At the inner end of a drone's battery bay, a wall is needed between the battery and the electronics. Heights are from the rails that the battery slides on; distances along the bay are from the wall's battery side.

Requirements:
- It drops from above into a slot in the shell, 27.2 mm wide and 1.3 mm thick, whose floor is at 0.4 mm.
- A circuit board closes the bay at 15 mm and needs support there.
- A connector 10 mm wide, soldered under that board, comes down with it to 4.8 mm. Flanges on both its sides embrace the wall, which takes the push of plugging in.
- The connector's blades end 6.3 mm into the bay.
- The battery is 29 mm wide and 13.6 mm high. Upside down, its socket is 1 mm too low, and nobody must be able to tip it up on to the blades: its nose must be within 0.3 mm of the rails before it gets there.
- 100,000 a year.

A flat ABS moulding does this, 27 mm wide and 1.1 mm thick, so it has 0.2 mm of play in its slot each way. The notch for the connector is open at the top, because the connector arrives from above with its board. It is 10.2 mm wide, and the connector's flanges overlap its edges, so the push goes into the wall and not into the solder.

Two lips, 5 mm wide and 1.2 mm thick, stand out at the top edge. Their undersides are 0.2 mm above the battery at the wall and just under 0.3 mm at the tip. They are 10 mm long, so they meet the nose 3.7 mm before the blades begin. A 0.4 mm chamfer leads the battery under them. Their upper faces prop the board.

CAD program (build123d, mm):

```python
"""Baffle. The battery bay's end wall: the connector drops into its notch, and two lips guide the battery's nose and prop the board. y of the piece is up, and the rails lie at y = 14; the wall's battery side is z = 0, and the bay runs toward -z."""

from build123d import *

WALL = 1.1
GAP = 0.2  # between mouldings that lie side by side or one in the other
PLUG_W = 10
PLUG_H = 5
PLUG_Z = 21.3
BAFFLE_W = 27
BAFFLE_Z = 14.4
RAIL_X = 9
LIP_L, LIP_T, LIP_LEAD, LIP_DRAFT = 10, 1.2, 0.4, 0.5  # the baffle's lips hold the battery's nose down on the rails before it reaches the blades
BOARD_Z = 29


def pairs(points):
    return [(sx * x, y) for x, y in points for sx in (1, -1)]


with BuildPart() as baffle:
    with BuildSketch():
        with Locations((0, BAFFLE_Z)):
            Rectangle(BAFFLE_W, BOARD_Z - BAFFLE_Z, align=(Align.CENTER, Align.MIN))
        with Locations((0, PLUG_Z - PLUG_H / 2 - GAP)):
            Rectangle(PLUG_W + GAP, BOARD_Z, align=(Align.CENTER, Align.MIN), mode=Mode.SUBTRACT)
        chamfer([*vertices().group_by(Axis.Y)[0], *vertices().group_by(Axis.Y)[-1].sort_by(Axis.X)[1:3]], 0.5)
    extrude(amount=WALL)
    with BuildSketch():
        with Locations(*pairs([(RAIL_X, BOARD_Z - LIP_T / 2)])):
            Rectangle(5, LIP_T)
    extrude(amount=-LIP_L, taper=LIP_DRAFT)
    chamfer(baffle.edges().group_by(Axis.Z)[0].group_by(Axis.Y)[0], LIP_LEAD)

result = baffle.part
```
